- Two of these hold the ends of six battery cells in a drone's pod, one below and one above. One shape must serve both ends.
- Cells: 21.3 mm across, 70.7 mm long, 69 g each, two by three at a 22.4 mm pitch. Datum: the grid's middle and the cells' end plane.
- Links 10 mm wide are welded to the cell ends, across the grid at one end and along it at the other.
- Case inside: 48.6 x 79.6 mm, with ribs 23.3 mm from the middle beside each cell. Its seats, one under each cell, are 6 mm wide, reach in to 19.5 mm from the middle and meet the holder 1 mm beyond the cell ends. Its floor lies 4 mm beyond the lower cell ends.
- Foam pads, 16 x 5 mm, press down at 36.1 mm from the middle, at both short ends.
- A circuit board lies 3.5 mm above the upper cell ends, on two screws at (0, ±11.2).
- Load: 20 N in a hard landing.
- 240 a year.

Each holder must grip six cells, leave their ends open for welding, and pass the block's weight to the case. Sintered PA12 insulates, and prints the thin webs between the pockets without a mould.

The pockets are 21.7 mm wide and 4 mm deep, which leaves 0.2 mm round a cell for adhesive and 0.7 mm of plastic between neighbours. A 1 mm lip reaches over the cell ends and stands on the case's seats. Channels 11 mm wide cut through it both along and across, so links fit either way and one shape serves top and bottom.

The outside follows the cells at a radius of 11.9 mm, 0.2 mm inside the case's ribs. A 16 mm wide bar reaches to both short ends, where the foam pads press. Two 5 mm posts stand in the gaps between four cells and rise 2.5 mm above the lip, to carry the board clear of the links.

The model, in CadQuery:

```python
"""Cell holder. z from the cells' ends. The lower one stands with its lip on the case's seats; the upper one's posts carry the pack board."""

import cadquery as cq

WALL = 1.2
GAP = 0.2  # between printed faces
SMALL_PILOT = 1.7
SMALL_BOSS = 5
PAD_L = 16
POD_W = 82
CELL_PITCH = 22.4
CELL_POCKET = 21.7
CELLS = [(x * CELL_PITCH / 2, y * CELL_PITCH) for x, y in ((-1, -1), (1, -1), (1, 0), (-1, 0), (-1, 1), (1, 1))]  # in series
HOLDER_H, HOLDER_LIP, HOLDER_POST, HOLDER_R = 5, 1, 2.5, 11.9
HOLDER_POSTS = [(0, -CELL_PITCH / 2), (0, CELL_PITCH / 2)]
STRIP_W = 10


def discs(centres, d, z, h):
    return level(z).pushPoints(centres).circle(d / 2).extrude(h)


def level(z):
    return cq.Workplane("XY").workplane(offset=z)


outline = (
    cq.Sketch()
    .push(CELLS)
    .circle(HOLDER_R)
    .reset()
    .rect(PAD_L, POD_W - 2 * (WALL + GAP))
    .clean()
)
rows = level(0).rarray(1, CELL_PITCH, 1, 3).rect(CELL_PITCH + 16, STRIP_W + 1).extrude(HOLDER_LIP)
columns = level(0).rarray(CELL_PITCH, 1, 2, 1).rect(STRIP_W + 1, 2 * CELL_PITCH + 21).extrude(HOLDER_LIP)

result = (
    level(HOLDER_LIP)
    .placeSketch(outline)
    .extrude(-HOLDER_H)
    .cut(discs(CELLS, CELL_POCKET, 0, -HOLDER_H))
    .cut(rows)
    .cut(columns)
    .union(discs(HOLDER_POSTS, SMALL_BOSS, HOLDER_LIP, HOLDER_POST))
    .cut(discs(HOLDER_POSTS, SMALL_PILOT, HOLDER_LIP + HOLDER_POST, -HOLDER_H - HOLDER_POST))
)
```
